Shaft for a direct-drive propeller motor, 480 a year. Heights are from the motor's mounting face.

Two 6005 bearings (25 mm bore, 12 mm wide) sit at 4 to 16 and 63 to 75 mm, with a loose sleeve between their inner rings and a 4 mm spacer above the upper one. The aluminium rotor bell has a 26.00 mm bore from 79 to 98 mm. The shaft goes in from the propeller end, through bell and bearings. The propeller hub lies on the bell at 98 mm and has a centring recess 32.06 mm across and 3.5 mm deep.

The same motor hangs or stands, so thrust of 600 N acts either way, at up to 2,800 rpm. Torque passes from bell to hub and doesn't load the shaft. Below the lower bearing, a space 46 mm across is free down to −4 mm. The motor reaches 100 °C and gets wet. Every gram counts.

Because torque bypasses the shaft, it can be a thin tube: 20 mm bore and 102 mm long. Its smallest section, at the ring groove, has 134 mm², so 600 N is only 4.5 MPa there. 420 stainless resists water. It is turned and drilled from bar, hardened to 45 HRC and ground on its seats.

The diameters step up toward the propeller, so the bearing seats pass freely through the bell's bore. The bearing seats are 25.01 mm. Between them the shaft is relieved to 24.6 mm, so the shaft doesn't drag through the upper bearing over its whole length. The bell seat is 26.07 mm, a 0.07 mm press. At 100 °C the aluminium opens by about 0.03 mm, so grip remains.

A 32 mm head, 3 mm high, rests on the bell and centres the hub. Outward thrust goes through this head to a circlip in a 23.9 × 1.3 mm groove under the lower bearing. Inward thrust goes through the spacer.

CAD program (CadQuery, mm):

```python
"""Motor shaft."""

import cadquery as cq

LEAD_IN = 0.5
SHAFT_D = 25
SHAFT_BORE = 20
BEARING_W = 12
BEARING_Z = (4, 63)
CLIP_GROOVE_D = 23.9
CLIP_GROOVE_W = 1.3
SHAFT_END, SHAFT_HEAD_D, SHAFT_HEAD_H = -1, 32, 3
WEB_Z = 79
BOSS_TOP = 98

BELL_BORE, BELL_PRESS, SHAFT_SEAT = 26, 0.07, SHAFT_D + 0.01  # the press outlasts 100 deg C; k6 for bearing 6005
SHAFT_TOP, CLIP_Z = BOSS_TOP + SHAFT_HEAD_H, BEARING_Z[0] - CLIP_GROOVE_W
SHAFT_WAIST_D, SHAFT_WAIST_Z = 24.6, (BEARING_Z[0] + BEARING_W + 2, BEARING_Z[1] - 2)  # relieved between the bearings
SHAFT_PROFILE = [(SHAFT_BORE / 2, SHAFT_END), (SHAFT_D / 2 - LEAD_IN, SHAFT_END), (SHAFT_SEAT / 2, SHAFT_END + LEAD_IN), (SHAFT_SEAT / 2, CLIP_Z), (CLIP_GROOVE_D / 2, CLIP_Z),
                 (CLIP_GROOVE_D / 2, BEARING_Z[0]), (SHAFT_SEAT / 2, BEARING_Z[0]), (SHAFT_SEAT / 2, SHAFT_WAIST_Z[0]), (SHAFT_WAIST_D / 2, SHAFT_WAIST_Z[0]),
                 (SHAFT_WAIST_D / 2, SHAFT_WAIST_Z[1]), (SHAFT_SEAT / 2, SHAFT_WAIST_Z[1]), (SHAFT_SEAT / 2, WEB_Z + LEAD_IN),
                 ((BELL_BORE + BELL_PRESS) / 2, WEB_Z + 2), ((BELL_BORE + BELL_PRESS) / 2, BOSS_TOP), (SHAFT_HEAD_D / 2, BOSS_TOP),
                 (SHAFT_HEAD_D / 2, SHAFT_TOP - LEAD_IN), (SHAFT_HEAD_D / 2 - LEAD_IN, SHAFT_TOP), (SHAFT_BORE / 2, SHAFT_TOP)]

result = cq.Workplane("XZ").polyline(SHAFT_PROFILE).close().revolve(360, (0, 0), (0, 1))
```
